On the right of a gantry machine, a 12 mm thick plate stands out edge-on from the upright and carries the side guard, and this piece joins that plate to the upright. The upright has four M4 threads, 56 mm apart in depth and 107 mm in height; from the lower front one, its outer face runs 58 mm forward and 68 mm back with edges rounded to 5 mm, and a window to be closed reaches from 35 mm ahead to 63 mm behind and from 20 to 96 mm up. The standing plate's middle is 39 mm ahead of the same thread, with M4 threads in its edge at heights of -2, 52.5 and 107 mm, and the guard's weight turns about 5 N m on it. Two hundred a year.

The standing plate can only be screwed through its edge, from the upright's side. That sets the order: plate onto shoe on the bench, then both onto the upright.

The shoe is a flat plate, 114 × 127 × 10 mm, milled from 6061-T6. Three countersunk M4 holes open on its inner face, so their heads lie flush and the shoe still beds flat. The outer two are 109 mm apart, and 5 / 0.109 = 46 N each carries the guard's weight.

Four M4 holes are counterbored 5 mm from the outside, which hides the cap heads and leaves 5 mm of metal under them.

The outline covers the window by 14 mm in front and 2 mm behind, and stays inside the upright's edges. Two-sided milling, tumbling and anodising finish it.

The model, in FreeCAD:

```python
"""Shield shoe, in the machine's coordinates: x points out from the upright, y back and z up. The brief's lower front thread opens at (444.5, 313, 420), on the upright's outer face."""

import FreeCAD as App
import Part
from FreeCAD import Vector

RIGHT = Vector(1, 0, 0)
LEFT = Vector(-1, 0, 0)
CLEAR = {3: 3.4, 4: 4.5, 5: 5.5, 6: 6.6}
HEAD_BORE = {3: 6.2, 4: 7.5, 5: 9.5, 6: 11}
SINK = 2.24  # ISO 10642 head over thread
HALF_W = 444.5
REAR_Y = 381
WING_Z = (403, 536)
WING_SCREWS = [(y, z) for y in (313, 369) for z in (420, 527)]
SHOE_T, OUTRIGGER_Y, OUTRIGGER_SCREWS_Z = 10, (268, 280), (418, 472.5, 527)


def at_x(x, spots):
    return [Vector(x, y, z) for y, z in spots]


def holes(shape, spots, way, d, depth):
    return shape.cut([Part.makeCylinder(d / 2, depth, p, way) for p in spots])


def lead_in(shape, spots, way, d, mouth):
    return shape.cut([Part.makeCone(mouth / 2, d / 2, (mouth - d) / 2, p, way) for p in spots])


def countersunk(shape, spots, way, d, depth):
    shape = holes(shape, spots, way, CLEAR[d], depth)
    return lead_in(shape, spots, way, CLEAR[d], SINK * d)


def counterbored(shape, spots, way, d, depth, sunk):
    shape = holes(shape, spots, way, CLEAR[d], depth)
    return holes(shape, spots, way, HEAD_BORE[d], sunk)


OUTRIGGER_SCREWS = [(sum(OUTRIGGER_Y) / 2, z) for z in OUTRIGGER_SCREWS_Z]

y0, y1 = OUTRIGGER_Y[0] - 4, REAR_Y - 3
z0, z1 = WING_Z[0] + 6, WING_Z[1]
shoe = Part.makeBox(SHOE_T, y1 - y0, z1 - z0, Vector(HALF_W, y0, z0))
corners = [e for e in shoe.Edges if abs(e.CenterOfMass.x - HALF_W - SHOE_T / 2) < 0.01]
shoe = shoe.makeFillet(3, corners)
shoe = counterbored(shoe, at_x(HALF_W + SHOE_T, WING_SCREWS), LEFT, 4, SHOE_T, 5)
shoe = countersunk(shoe, at_x(HALF_W, OUTRIGGER_SCREWS), RIGHT, 4, SHOE_T)

result = shoe
Part.show(result)
```
